- Upright backbone of a drone's nacelle, from the landing foot to the motor seat.
- Heights from its lower end, which rests in a 30.4 mm bore in the foot, 134 mm above the ground. The shoulder in the motor seat's bore is at 664.
- Wing fittings and seat have 30.2 mm bores. Their 7 mm pins cross at 160, 249.8 and 644 mm, square to the wing's plane.
- Two bulkheads and an outrigger mount, bored 30.4 mm, are located by 3 mm dowels at 134, 438 and 371 mm, on the side away from the wing.
- Loads: 163 N of thrust at the top and 450 N at landing, both 27 mm off its axis; 150 N sideways at the ground, along the pins.
- 20 a year.

Side drift at landing is the worst case. The 150 N at the ground acts 294 mm below the lowest wing pin, so the tube sees 44 N·m there, just where the pin hole takes metal from its most stressed sides.

A 30 mm tube with a 0.8 mm wall keeps about 358 mm³ of section at that hole. The stress is 123 MPa, against a yield of about 480 for 7075-T6. The landing force at 27 mm adds only 12 N·m, and in the other plane.

Stock tube is sawn to 664 mm, drilled in a jig and anodised. The three 7.2 mm cross holes are parallel, so the wing fittings and the motor seat line up. The 3.1 mm dowel holes go through one wall only.

The model, in build123d:

```python
"""Spine. Here z is the height above the ground, so the tube's lower end is at z = 134; the wing lies toward -y."""

from math import cos, radians, sin
from build123d import *

ARM_Y = 1000
PIN_D = 7
PIN_PLAY = 0.2
PIN_HOLE = PIN_D + PIN_PLAY
DOWEL_HOLE = 3.1
SPAR_Z, SPAR_SWEEP, SPAR_GAP, CONDUIT_GAP = 1125, 38, 70, 39
MAIN_D = 30
TUBE_WALL = 1
MAIN_RING = (0, 38)
REAR_RING = (10, 26)
FOOT_TOP = 280
HEAD_Z = 560
SPINE_Y, SPINE_WALL = -27, 0.8
FORMER_DOWEL = 12
SEAT_Z = 798
SEAT_PIN = 20
SPRING_Z = 74
SPRING_H = 56
DECK_T = 4
SPINE_Z = SPRING_Z + SPRING_H + DECK_T
BAND_Z = 505
SUB = Mode.SUBTRACT
UP = (Align.CENTER, Align.CENTER, Align.MIN)
SPAR_WAY = Vector(0, cos(radians(SPAR_SWEEP)), -sin(radians(SPAR_SWEEP)))
SPAR_LONG = (ARM_Y + SPINE_Y) / SPAR_WAY.Y  # from the body's middle plane to the spine
REAR_Z, CONDUIT_Z = (SPAR_Z - gap / SPAR_WAY.Y for gap in (SPAR_GAP, CONDUIT_GAP))


def along(at, way, across=None):
    """A place at a point, with its z along a way."""
    return Plane(origin=at, x_dir=across, z_dir=way).location


def polar(r, angle):
    return r * cos(radians(angle)), r * sin(radians(angle))


def radial(r, angle, z):
    """A place on a round wall, with its z outward."""
    return along((*polar(r, angle), z), (*polar(1, angle), 0))


def rounds(places, d, start, end, mode=Mode.ADD):
    """Bosses, or with SUB holes, from start to end along each place's z."""
    with Locations(*places), Locations((0, 0, start)):
        Cylinder(d / 2, end - start, align=UP, mode=mode)


def tube(d, start, end, holes=(), wall=TUBE_WALL, dowels=()):
    """Stock tube along z, with cross holes (z, diameter) along x and dowel holes (z, angle) in one wall."""
    with BuildPart() as piece:
        with BuildSketch(Plane.XY.offset(start)):
            Circle(d / 2)
            Circle(d / 2 - wall, mode=SUB)
        extrude(amount=end - start)
        for z, hole in holes:
            rounds([along((0, 0, z), (1, 0, 0))], hole, -d, d, SUB)
        for z, angle in dowels:
            rounds([radial(0, angle, z)], DOWEL_HOLE, 0, d, SUB)
    return piece.part


MAIN_TIP_Z, REAR_TIP_Z = (z + SPAR_LONG * SPAR_WAY.Z for z in (SPAR_Z, REAR_Z))
SPINE_BOLTS = (REAR_TIP_Z + sum(REAR_RING) / 2, MAIN_TIP_Z + sum(MAIN_RING) / 2, SEAT_Z - SEAT_PIN)
SPINE_DOWELS = [(z, 90) for z in (FOOT_TOP - FORMER_DOWEL, BAND_Z, HEAD_Z + FORMER_DOWEL)]
SPINE = (MAIN_D, SPINE_Z, SEAT_Z, [(z, PIN_HOLE) for z in SPINE_BOLTS], SPINE_WALL, SPINE_DOWELS)

result = tube(*SPINE)
```
